Rear end of a 55 mm square servo motor. Distances z run rearward from the stator joint; x to the right seen from behind, y up from the shaft.
- Stator housing: bore 50 mm, free for 4.3 mm before the winding. Four M4 x 90 screws from behind at (-23.5, 15.5), repeated every 90 degrees, end at z -63.
- Wiring inside: 44 mm across to z 13, then lead loops round the shaft to z 24.
- Rotor bearing 10 x 26 x 8, located, z 28 to 36.
- Power connector on top: 28 mm square foot at x -13, z 16.5, y 34.5, M3 screws 22.6 mm apart, leads through its middle; an earth screw inside.
- Encoder housing: joint at z 36, bore 46 mm, M3 screws at (-13, 23.5) and (13, -23.5).
- Encoder: 22 mm pilot, two M3 at 17 mm radius, above and below, on a face at z 39.8. A sensor plug passes at 19 mm radius, 50 degrees from x.
- IP64; 3,000 a year.

Wiring room, bearing hub and connector pad in one piece call for a casting: A380, with a slide from above for the leads' way. Spigots and bearing seat are then turned, and the pad is milled and tapped.

The inside is open to the front, 45 mm wide, and continues round the bearing hub. Four ribs cross that space, and three of them hold the earth and encoder screws.

The bearing seat is 26 mm and ends at a 22 mm lip. The lip stops the bearing, and its bore centres the encoder. A circlip in front locks the bearing, so the rotor is located here.

The screws' length puts their heads at z 27. They lie in pockets, and those under the pad keep a roof, so the connector's seal stays on unbroken metal. The 17.5 mm lead way is flattened on one side to keep a wall beside a tie hole. Pockets cored into the pad and corners even out the metal.

CAD program (CadQuery, mm):

```python
"""Rear shield."""

from math import copysign, cos, radians, sin, tan
import cadquery as cq

UP, DOWN = (0, 0, 1), (0, 0, -1)
QUARTERS = (0, 90, 180, 270)
X_REAR = 120
X_ENCODER_HOUSING = 156
REAR_L = X_ENCODER_HOUSING - X_REAR
SLIP = 0.03  # off a spigot
STOCK = 0.5  # on cast faces that are machined
DRAFT = 0.8
CORE_DRAFT = 3
SWING = 100  # outside any turned face
CORD_GROOVE = 1.5
CORD_DEPTH = 0.8
CLEAR = {1.6: 1.8, 2: 2.4, 2.5: 2.9, 3: 3.4, 4: 4.3}
PITCH = {1.6: 0.35, 2: 0.4, 2.5: 0.45, 3: 0.5, 4: 0.7, 5: 0.8}
SQUARE, STATOR_D, SPIGOT_L, SPIGOT_GROOVE = 55, 50, 3.8, 1.1
HALF = SQUARE / 2
REAR_CORNER = (21.5, 1.5, 3)
TIE_AT = (-23.5, 15.5)
TIE_SEAT = 27
TIE_POCKET = 8
PAD_TOP, PAD_SIDE, PAD_L, PAD_STOCK = 34.5, 21.5, 33, 0.8
POWER_AT, POWER_WAY = (136.5, -13), 17.5
BOX_PAD_SIDE = -16
FOOT_HOLES = 22.6
HOUSING_SCREW_AT = (-13, 23.5)
ENCODER_SEAT = 46
X_REAR_BEARING = 148
HUB_Z, EARTH_R, SENSOR_R, SENSOR_ANGLE, SENSOR_WAY = 25, 18.5, 19, 50, 4  # the sensor's plug passes its way
ENCODER_SCREW_R = 17


def polar(r, angle):
    return r * cos(radians(angle)), r * sin(radians(angle))


def spun(point, angle):
    """A corner turned about the origin; its radius stays."""
    c, s = polar(1, angle)
    return (point[0] * c - point[1] * s, point[0] * s + point[1] * c, *point[2:])


def level(z):
    return cq.Workplane("XY", origin=(0, 0, z))


def directions(corners):
    """Each corner with the directions of the sides that come to it and go from it."""
    for before, corner, after in zip(corners[-1:] + corners[:-1], corners, corners[1:] + corners[:1]):
        here = cq.Vector(*corner[:2])
        yield corner, (here - cq.Vector(*before[:2])).normalized(), (cq.Vector(*after[:2]) - here).normalized()


def outline(corners, sketch):
    """A closed wire through corners (x, y[, radius]), counter-clockwise."""
    started = False
    for corner, coming, going in directions(corners):
        here = cq.Vector(*corner[:2])
        radius = corner[2] if len(corner) == 3 else 0
        half_turn = coming.getAngle(going) / 2
        start = here - coming * (radius * tan(half_turn))
        sketch = sketch.lineTo(start.x, start.y) if started else sketch.moveTo(start.x, start.y)
        started = True
        if radius:
            middle = here + (going - coming).normalized() * (radius / cos(half_turn) - radius)
            end = here + going * (radius * tan(half_turn))
            sketch = sketch.threePointArc((middle.x, middle.y), (end.x, end.y))
    return sketch.close()


def inset(corners, by):
    """The same corners with every side moved inward; no radius falls under 0.4."""
    moved = []
    for corner, coming, going in directions(corners):
        mitre = (coming + going) * (by / (1 + coming.dot(going)))
        moved.append((corner[0] - mitre.y, corner[1] + mitre.x, *(max(r - copysign(1, coming.cross(going).z) * by, 0.4) for r in corner[2:])))
    return moved


def drafted(corners, wide, narrow, angle=DRAFT):
    """A prism that has its full outline at z = wide and its draft toward z = narrow."""
    full = outline(corners, level(wide))
    small = outline(inset(corners, abs(narrow - wide) * tan(radians(angle))), level(narrow))
    return cq.Workplane(obj=cq.Solid.makeLoft([full.val(), small.val()], True))


def oblong(x0, x1, y0, y1, radius):
    return [(x0, y0, radius), (x1, y0, radius), (x1, y1, radius), (x0, y1, radius)]


def relieved(relief, outer, inner, quarters=QUARTERS):
    """The motor's square with its corners relieved."""
    return [spun(corner, angle) for angle in quarters for corner in ((HALF, relief, outer), (relief, relief, inner), (relief, HALF, outer))]


def turned(points):
    """A solid turned about z from its half section (radius, z)."""
    return cq.Workplane("XZ").polyline(points).close().revolve(360, (0, 0), (0, 1))


def cone(at, r, tip, length, direction):
    """A cored hole of radius r where it begins."""
    return cq.Workplane(obj=cq.Solid.makeCone(r, tip, length, cq.Vector(*at), cq.Vector(*direction)))


def tap_hole(d, thread):
    """The drilled depth under so much thread."""
    return thread + 1.6 * PITCH[d]


TIE_SCREWS = [spun(TIE_AT, angle) for angle in QUARTERS]
HOUSING_SCREWS = [spun(HOUSING_SCREW_AT, angle) for angle in (0, 180)]
THREAD = {"pad": 7.4, "housing": 6, "encoder": 6, "earth": 6.2}  # lengths


def power_way():
    """The side core that forms the way from the connector pad down into the casting, and a lead for each of the pad's holes."""
    x, y, z = POWER_AT[1], PAD_TOP + 2, POWER_AT[0] - X_REAR
    inward = (0, -1, 0)
    deep, short = (cone((x, y, z), POWER_WAY / 2, POWER_WAY / 2 - length * tan(radians(2)), length, inward) for length in (32, 9))
    # flattened on one side, to keep a wall between the sealed room and the tie screw's hole
    flat = cq.Plane(origin=(TIE_AT[0] + 4, TIE_AT[1], 0), xDir=(0, 0, 1), normal=(*polar(1, 10), 0))
    way = deep.intersect(cq.Workplane(flat).rect(120, 120).extrude(100)).union(short)
    for dx in (-FOOT_HOLES / 2, FOOT_HOLES / 2):
        for dz in (-FOOT_HOLES / 2, FOOT_HOLES / 2):
            way = way.union(cone((x + dx, y, z + dz), 1.25, 0.85, 10, inward))
    return way


def rear_shield_casting():
    nose, tail, back = -SPIGOT_L - STOCK, REAR_L + SPIGOT_L + STOCK, REAR_L + STOCK
    # round the bearing hub, with four ribs for the earth and encoder screws
    room = outline(
        [(0, nose), (22.7, nose), (21.6, 35, 1.2), (17, 35, 1.2), (16.4, HUB_Z, 0.8), (12.7, HUB_Z), (12.2, REAR_L - STOCK), (10.7, REAR_L - STOCK), (10.4, tail), (0, tail)],
        cq.Workplane("XZ"),
    ).revolve(360, (0, 0), (0, 1))
    for angle in QUARTERS:
        room = room.cut(drafted([spun(corner, angle) for corner in oblong(14, 25, -4, 4, 1)], REAR_L, HUB_Z, CORE_DRAFT))

    body = relieved(*REAR_CORNER)
    far_side = [body[0], (PAD_SIDE, REAR_CORNER[0], REAR_CORNER[2]), (PAD_SIDE, PAD_TOP + PAD_STOCK, 2.5)]
    part = drafted([*far_side, (-HALF, PAD_TOP + PAD_STOCK, 1.2), *body[6:]], -STOCK, back)
    part = part.cut(drafted(oblong(-35, BOX_PAD_SIDE - 0.3, TIE_AT[1] + 3, 40, 1.5), back, PAD_L, CORE_DRAFT))
    for pocket, floor in (([(1.2, 24.4, 2.5), (9, 24.4, 2), (15.2, 31.6, 2), (1.2, 31.6, 2.5)], 4), (oblong(-9.8, -4.4, 24.2, 31.6, 2), 27)):  # core the pad
        part = part.cut(drafted(pocket, back, floor, 2.2))
    part = part.union(turned([
        (0, nose), ((STATOR_D + 0.8) / 2, nose), ((STATOR_D + 1.2) / 2, 0),
        ((ENCODER_SEAT + 1.2) / 2, REAR_L), ((ENCODER_SEAT + 0.8) / 2, tail), (0, tail),
    ]))
    for angle in QUARTERS:  # pockets for the tie screws' heads; the two under the pad keep a roof
        x, y, half = *TIE_AT, TIE_POCKET / 2 + 0.3
        pocket = oblong(x - (half if angle == 270 else 8), x + half, y - half, y + (half if angle == 0 else 10), 1.5)
        pocket[:2] = (*pocket[0][:2], half - 0.3 if angle == 270 else 1.5), (*pocket[1][:2], half)
        part = part.cut(drafted([spun(corner, angle) for corner in pocket], back, TIE_SEAT, CORE_DRAFT))
    for x, y in TIE_SCREWS:  # the corners are cored: a lead at both ends of each tie hole, and a pocket across from it
        part = part.cut(cone((x, y, -STOCK), 1.9, 1.3, 11.5, UP))
        part = part.cut(cone((x, y, TIE_SEAT), 1.9, 1.3, 11.5, DOWN))
    for at, r, deep in (((-17.8, 22.5), 2.2, 7.5), ((-23.5, -15.5), 2.2, 16), ((16.3, -23.3), 2.7, 23), ((23.5, 15.5), 2.2, 16)):
        part = part.cut(cone((*at, -STOCK), r, r - 0.9, deep, UP))
    for at in HOUSING_SCREWS:
        part = part.cut(cone((*at, back), 1.2, 0.85, 6.5, DOWN))
    for at in ((-23.5, -15.5), (23.5, 15.5)):
        part = part.cut(cone((*at, back), 2.2, 1.3, 16, DOWN))
    return part.cut(room).cut(power_way())


def rear_turning():
    """All that the lathe leaves, with the cord grooves and the bearing's ring groove."""
    spigot, seat, end = (STATOR_D - SLIP) / 2, (ENCODER_SEAT - SLIP) / 2, REAR_L + SPIGOT_L
    spigot_root, seat_root = STATOR_D / 2 - CORD_DEPTH, ENCODER_SEAT / 2 - CORD_DEPTH
    ring_z = X_REAR_BEARING - X_REAR
    return turned([
        (13.4, -SPIGOT_L),
        (spigot - 0.4, -SPIGOT_L),
        (spigot, -SPIGOT_L + 0.4),
        (spigot, -SPIGOT_GROOVE - CORD_GROOVE),
        (spigot_root, -SPIGOT_GROOVE - CORD_GROOVE),
        (spigot_root, -SPIGOT_GROOVE),
        (spigot, -SPIGOT_GROOVE),
        (spigot, 0),
        (SWING / 2, 0),
        (SWING / 2, REAR_L),
        (seat, REAR_L),
        (seat, REAR_L + SPIGOT_GROOVE),
        (seat_root, REAR_L + SPIGOT_GROOVE),
        (seat_root, REAR_L + SPIGOT_GROOVE + CORD_GROOVE),
        (seat, REAR_L + SPIGOT_GROOVE + CORD_GROOVE),
        (seat, end - 0.4),
        (seat - 0.4, end),
        (11.4, end),
        (11, end - 0.4),
        (11, REAR_L),
        (13, REAR_L),
        (13, ring_z),
        (13.6, ring_z),
        (13.6, ring_z - 1.3),
        (13, ring_z - 1.3),
        (13, HUB_Z + 0.4),
        (13.4, HUB_Z),
    ])


pad = cq.Workplane(cq.Plane(origin=(POWER_AT[1], PAD_TOP, POWER_AT[0] - X_REAR), xDir=(1, 0, 0), normal=(0, 1, 0)))

part = rear_shield_casting().intersect(rear_turning())
part = part.cut(pad.rect(200, 200).extrude(20))
part = (
    part.copyWorkplane(cq.Workplane(pad.plane))
    .rarray(FOOT_HOLES, FOOT_HOLES, 2, 2)
    .hole(3, tap_hole(3, THREAD["pad"]))
)
part = part.copyWorkplane(level(TIE_SEAT)).pushPoints(TIE_SCREWS).hole(CLEAR[4], TIE_SEAT)
part = part.copyWorkplane(level(REAR_L)).pushPoints(HOUSING_SCREWS).hole(3, tap_hole(3, THREAD["housing"]))
part = (
    part.copyWorkplane(level(REAR_L + SPIGOT_L))
    .pushPoints([(0, ENCODER_SCREW_R), (0, -ENCODER_SCREW_R)])
    .hole(3, tap_hole(3, THREAD["encoder"]))
)
part = part.copyWorkplane(level(REAR_L + SPIGOT_L)).pushPoints([polar(SENSOR_R, SENSOR_ANGLE)]).hole(SENSOR_WAY, 7)
part = part.cut(level(HUB_Z).moveTo(-EARTH_R, 0).circle(3 / 2).extrude(tap_hole(3, THREAD["earth"])))

result = part
```
